Thirteen small cable drums stand on a ring of seven shafts between two end plates, two on each shaft but the last, which has one. Please design the plate; one design should serve both ends, which makes 80 a year.

From the central axis, with the first shaft at 0°:
- Seven flanged ball bearings, 7 mm outside, on 17.5 mm radius, evenly spaced. The ring behind the flange is 2.2 mm long and the flange 8.1 mm across. Only the inner rings are pressed.
- A tube, 24 mm outside and 17 mm inside, holds the plates 15.5 mm apart. On 10.25 mm radius it has M2 threads at 25.7°, 128.6°, 231.4° and 334.3°, and 2 mm dowels at 77.1° and 282.9°.
- Thirteen cable sheaths come in through the middle.
- Printed housings are held to the plates' outer faces by M2.5 screws on 20.5 mm radius, at the same four angles as the M2 threads.

The housing leaves 55 mm. A bearing takes up to 70 N sideways. The unit is washed and steamed.

The load is small: 70 N on a 7 × 2.2 mm seat is 4.5 MPa. What matters is that the seven bearing holes line up from plate to plate. So all holes are milled in one clamping, and two dowels at unequal spacing fix the angle.

The plate is a 48 mm disc of 6061-T6, 3 mm thick. That holds the bearing's 2.2 mm ring and gives the housing screws 3 mm of thread. Nearly 3 mm of metal remains outside each bearing.

The seats are 7.01 mm, so the outer rings slip in and the flanges locate them. The middle is open at 16 mm for the sheaths, just inside the tube's bore, which leaves 1.15 mm beside the M2 clearance holes.

Every hole goes straight through, so the same plate works at either end with the flanges facing inward. The aluminium is left bare; how it stands the washer is to be tested.

CAD program (CadQuery, mm):

```python
"""Bearing plate."""

import math
import cadquery as cq

AXES = 7
MOTOR_RING = 17.5
PLATE_T = 3
DOWEL_D = 2
POST_RING = 20.5
BEARING_PLATE_D = 48
SHEATH_WAY_D = 16
STACK_RING = 10.25
BEARING_SEAT = 7.01
MOTOR_ANGLES = [360 * k / AXES for k in range(AXES)]
VALLEYS = [angle + 180 / AXES for angle in MOTOR_ANGLES]
SCREW_ANGLES = [VALLEYS[k] for k in (0, 2, 4, 6)]
DOWEL_ANGLES = [VALLEYS[k] for k in (1, 5)]  # not opposite, so that the plate fits at one angle only
CLEARANCE = {1.6: 1.8, 2: 2.2, 2.5: 2.7, 3: 3.4, 4: 4.5}  # ISO 273


def polar(radius, angle):
    return radius * math.cos(math.radians(angle)), radius * math.sin(math.radians(angle))


def bolt_circle(radius, angles):
    """Points on a ring about the plate's axis."""
    return [polar(radius, angle) for angle in angles]


result = (
    cq.Workplane("XY")
    .circle(BEARING_PLATE_D / 2)
    .circle(SHEATH_WAY_D / 2)
    .extrude(PLATE_T)
    .faces(">Z")
    .workplane(origin=(0, 0, 0))
    .pushPoints(bolt_circle(MOTOR_RING, MOTOR_ANGLES))
    .hole(BEARING_SEAT)
    .pushPoints(bolt_circle(STACK_RING, DOWEL_ANGLES))
    .hole(DOWEL_D)
    .pushPoints(bolt_circle(STACK_RING, SCREW_ANGLES))
    .hole(CLEARANCE[2])
    .pushPoints(bolt_circle(POST_RING, SCREW_ANGLES))
    .hole(2.5)
)
```
